- Needed: 180,000 a year, three per floor robot. Two sit on wheel motors and one on a brush motor.
- It drives a 48-tooth acetal wheel at 4:1. The wheel has module 0.6, a 20 degree pressure angle and a profile shift of −0.3; its axis is 18 mm away.
- The wheel's face is 5 mm wide in the wheel drives and 4 mm in the brush drive.
- Motor shaft: plain steel, 2.3 mm. It ends 8.6 mm from the motor's face in the wheel drives and 8 mm in the brush drive. The wheel's teeth begin 3.2 and 2.6 mm from that face.
- Speed up to 8,000 rpm. Torque 8 mN m in use, and about 40 mN m when the brush jams.
- The shaft's far end can be supported during fitting.

A 4:1 ratio against 48 teeth needs 12 teeth. So few would be undercut at 20 degrees, so the profile is shifted outward by 0.3 module. The wheel's −0.3 cancels this, and the axes stay 18 mm apart. The outside diameter comes to 8.7 mm. Each tooth is 0.06 mm thinner than nominal for backlash.

Brass turns and hobs quickly, holds a press fit and runs well on acetal. One 5 mm width serves all three motors.

The bore is reamed to 2.28 mm for a press fit on the 2.3 mm shaft. Its first 2 mm are opened to 2.35 mm, so that the pinion starts straight. The other 3 mm grip. Even 50 MPa there, with friction of 0.1, holds 0.12 N m, three times the jam torque. At the tooth roots 1.9 mm of brass remains round the bore.

The part in OpenSCAD (millimetres):

```openscad
// Motor pinion. z = 0 is its end toward the motor, 3.2 mm from the motor's face in the wheel drives and 2.3 mm in the brush drive.

$fn = 96;
eps = 0.01;

STAGE = [0.6, 12];  // module, pinion
SHIFT = 0.3;        // profile shift
BACKLASH = 0.2;     // thinning of each pair of meshing teeth in modules

PINION_W = 5;
PINION_BORE = 2.28;
PINION_PILOT = [2.35, 2];  // diameter, depth

function polar(r, angle) = r * [cos(angle), sin(angle)];

function involute(a) = tan(a) - a * PI / 180;

// Points of the arc from a through b to c.
function arc(a, b, c, steps = 12) =
    let (
        u = b - a,
        v = c - a,
        centre = a + [v.y * (u * u) - u.y * (v * v), u.x * (v * v) - v.x * (u * u)] / (2 * cross(u, v)),
        p = a - centre,
        q = c - centre,
        sweep = atan2(cross(p, q), p * q)
    )
    [for (i = [0 : steps])
        let (t = sweep * i / steps)
        centre + [p.x * cos(t) - p.y * sin(t), p.x * sin(t) + p.y * cos(t)]];

// Involute teeth of 20 degrees, one on +x; the flanks are radial below the base circle.
module teeth(m, count, shift = 0) {
    pitch = m * count / 2;
    alpha = 20;
    base = pitch * cos(alpha);
    tip = pitch + m * (0.95 + shift);
    root = pitch - m * (1.25 - shift);
    mid = base + 0.4 * (tip - base);

    function half(r) = 180 / PI * ((PI / 2 + 2 * shift * tan(alpha) - BACKLASH / 2) / count
        + involute(alpha) - involute(acos(min(base / r, 1))));

    polygon([
        for (k = [0 : count - 1])
            let (a = 360 * k / count)
            each concat(
                [polar(root, a - half(base))],
                arc(polar(base, a - half(base)), polar(mid, a - half(mid)), polar(tip, a - half(tip))),
                arc(polar(tip, a + half(tip)), polar(mid, a + half(mid)), polar(base, a + half(base))),
                [polar(root, a + half(base))]
            )
    ]);
}

module motor_pinion() {
    difference() {
        linear_extrude(PINION_W)
            teeth(STAGE[0], STAGE[1], SHIFT);
        translate([0, 0, -eps])
            cylinder(d = PINION_BORE, h = PINION_W + 2 * eps);
        translate([0, 0, -eps])
            cylinder(d = PINION_PILOT[0], h = PINION_PILOT[1] + eps);
    }
}

motor_pinion();
```
